- Shuts one end of a hollow vacuum gripper, so that its chambers hold 0.6 bar below the air outside.
- Gripper end: 160 mm wide, 42 mm high. Datum: middle of its top edge.
- M4 threads 73 mm to either side, 7 and 35 mm down; there are no others.
- A foam gasket, 1.5 mm thick, covers the end. Steel shims round the screws set it to 1 mm.
- The middle must not squeeze the foam flat.
- It flies with the tool, so mass counts, and packets brush past its corners.
- 300 a year.

With screws only at the sides, the cap is a beam 146 mm long under vacuum. Taking the full 0.06 N/mm² over 42 mm of height, and no help from the foam, a 5 mm aluminium plate sags 0.5 mm in the middle. Half of the gasket's 1 mm is left. A 3 mm plate would sag more than 2 mm and crush it, so the thickness is 5 mm. The stress is only 38 MPa.

That makes a plain laser-cut plate of 5052, 160 × 42 mm, flush with the gripper's end. It has four 4.5 mm holes for the M4 screws and no countersinks or bends. The corners are rounded to 2 mm, and the plate is tumbled to take the burr off every edge that a packet could catch on, then anodised.

The part in build123d (millimetres):

```python
"""End cap."""

from build123d import *

CLEAR = {3: 3.4, 4: 4.5, 5: 5.5, 6: 6.6, 8: 9, 16: 17.5}
GRIPPER_WIDTH = 160
GRIPPER_HIGH = 42
END_CAP_T = 5
END_SCREWS = [(y, z) for y in (-73, 73) for z in (-7, -35)]
DOWN = (Align.CENTER, Align.CENTER, Align.MAX)


def on_grid(centre, span):
    return [(centre[0] + i * span[0] / 2, centre[1] + j * span[1] / 2) for i, j in ((-1, -1), (1, -1), (1, 1), (-1, 1))]


def contour(points, plane=Plane.XY, radius=0):
    """A closed outline of straights. A point with a third number is reached by an arc of that radius (positive: clockwise)."""
    with BuildSketch(plane) as sketch:
        with BuildLine():
            for a, b in zip(points, [*points[1:], points[0]]):
                RadiusArc(a[:2], b[:2], b[2]) if len(b) > 2 else Line(a[:2], b[:2])
        make_face()
        if radius:
            fillet(sketch.vertices(), radius)
    face = sketch.sketch.face()
    return face if face.normal_at().dot(plane.z_dir) > 0 else -face


def level(z, up=True):
    """A face at that height to drill from; x and y stay the piece's own."""
    return lambda points: [Plane((x, y, z), (1, 0, 0), (0, 0, 1 if up else -1)) for x, y in points]


def sink(places, d, depth, lead_in=0):
    """Flat-bottomed holes that go in against each place's Z."""
    with Locations(*places):
        Cylinder(d / 2, depth, align=DOWN, mode=Mode.SUBTRACT)
        if lead_in:
            Cone(d / 2, d / 2 + lead_in, lead_in, align=DOWN, mode=Mode.SUBTRACT)


thickness = END_CAP_T
hole = CLEAR[4]

with BuildPart() as plate:
    extrude(contour(on_grid((0, -GRIPPER_HIGH / 2), (GRIPPER_WIDTH, GRIPPER_HIGH)), radius=2), thickness)
    sink(level(thickness)(END_SCREWS), hole, thickness)

result = plate.part
```
